Camera crews swap filters between shots, so the glass on this action camera needs a holder that goes on and off by hand. The glass is 34.8 x 24.3 x 1 mm, with its corners rounded to 1.5 mm. The holder fits over a ring round the lens, 21 mm in diameter and 6.8 mm high from the camera's face; the lens dome reaches 7.8 mm.

Three spring fingers in the ring carry barbs 0.8 mm high with their crests 4.5 to 4.9 mm from the face. A key below the ring, 2.4 mm wide and 2.6 mm high, reaches 12.3 mm from the axis. A screw head 3.8 mm wide and 2 mm high sits 12.6 mm above the axis. Near the face, the camera's cradle leaves a round opening 25.4 mm across. Make 300 a year, to stay on through bumps of 300 m/s².

The camera's ring does the springing, so the holder can be plain and stiff: PETG, printed on its sleeve with the glass seat on top. The rectangle overhangs the sleeve by 6.2 mm at each side, so it is printed with support under it.

The sleeve is 24.6 mm outside, 0.4 mm clear of the cradle all round, with a 21.4 mm bore. A groove 0.6 mm deep takes the barbs and leaves 1 mm of wall. The mouth is chamfered to start the fingers inward. I estimate 5 N to push it on and about 15 N to pull it off; frame and glass pull less than 2 N in a bump.

A slot 2.8 mm wide fits over the key and keeps the rectangle level, and a notch at the top clears the screw head. The glass lies in a recess 1.2 mm deep, 0.2 mm below the rim, with its back 1.6 mm ahead of the dome. It is glued to the ledge round the bore, as nothing else keeps it in. The rim leaves the frame at 37 x 26.5 mm.

The model, in FreeCAD:

```python
"""Filter frame. Along z from the case's face, x across."""

from math import radians, tan
import FreeCAD as App
import Part
from FreeCAD import Vector

CAP_HEAD_D = 3.8
CAP_HEAD_H = 2
PRINT_PLAY = 0.4
LEAD_IN = 0.3
PANE_T = 1
PANE_SINK = 0.2
LENS_Z = 26
LENS_RING_D = 21
LENS_RING_L = 6.8
TOP_SCREW_Z = 38.6
FILTER_W, FILTER_H, FILTER_T, FILTER_RIM, FILTER_SLEEVE_D = 37, 26.5, 3.6, 1.1, 24.6
FINGER_BARB, FINGER_BARB_Z, FINGER_LAND, FINGER_LEAD, FINGER_FLANK = 0.8, 4.5, 0.4, 30, 55  # angles from the lens's axis
KEY_W, KEY_L = 2.4, 2.6  # under the lens ring, it keeps the filter square


def box_on(x, y, z, width, depth, height):
    """A box centred on (x, y), standing on z."""
    return Part.makeBox(width, depth, height, Vector(x - width / 2, y - depth / 2, z))


def rounded_box(z, width, depth, height, radius):
    """A box centred on the z axis, standing on z, with its upright edges rounded."""
    box = box_on(0, 0, z, width, depth, height)
    upright = [e for e in box.Edges if e.BoundBox.ZLength > height / 2]
    return box.makeFillet(radius, upright)


def barb_section():
    """A finger's barb, and the groove that takes it, as (radius, height over the case's face)."""
    ring, land_to = LENS_RING_D / 2, FINGER_BARB_Z + FINGER_LAND
    low, high = FINGER_BARB_Z - FINGER_BARB / tan(radians(FINGER_FLANK)), land_to + FINGER_BARB / tan(radians(FINGER_LEAD))
    corners = [(ring - 0.2, low), (ring, low), (ring + FINGER_BARB, FINGER_BARB_Z),
               (ring + FINGER_BARB, land_to), (ring, high), (ring - 0.2, high)]
    points = [Vector(r, 0, z) for r, z in corners]
    return Part.Face(Part.makePolygon(points + points[:1]))


neck = LENS_RING_L + PANE_SINK
frame = Part.makeCylinder(FILTER_SLEEVE_D / 2, neck)
frame = frame.fuse(rounded_box(neck, FILTER_W, FILTER_H, FILTER_T, 2.5)).removeSplitter()
pane_depth = PANE_T + PANE_SINK
frame = frame.cut(rounded_box(neck + FILTER_T - pane_depth, FILTER_W - 2 * FILTER_RIM + PRINT_PLAY,
                              FILTER_H - 2 * FILTER_RIM + PRINT_PLAY, pane_depth, 1.6))
frame = frame.cut(Part.makeCylinder((LENS_RING_D + PRINT_PLAY) / 2, neck + FILTER_T))
frame = frame.cut(barb_section().revolve(Vector(0, 0, 0), Vector(0, 0, 1), 360))
frame = frame.cut(Part.makeCone((LENS_RING_D + PRINT_PLAY) / 2 + LEAD_IN, LENS_RING_D / 2, LEAD_IN + PRINT_PLAY / 2))
# room for the case's top screw
frame = frame.cut(box_on(0, TOP_SCREW_Z - LENS_Z, 0, CAP_HEAD_D + 2 * PRINT_PLAY, 2 * CAP_HEAD_D, CAP_HEAD_H + PRINT_PLAY))
# slot for the key
frame = frame.cut(box_on(0, -FILTER_SLEEVE_D / 2, 0, KEY_W + PRINT_PLAY, FILTER_SLEEVE_D / 2, KEY_L + PRINT_PLAY))

result = frame.removeSplitter()
Part.show(result)
```
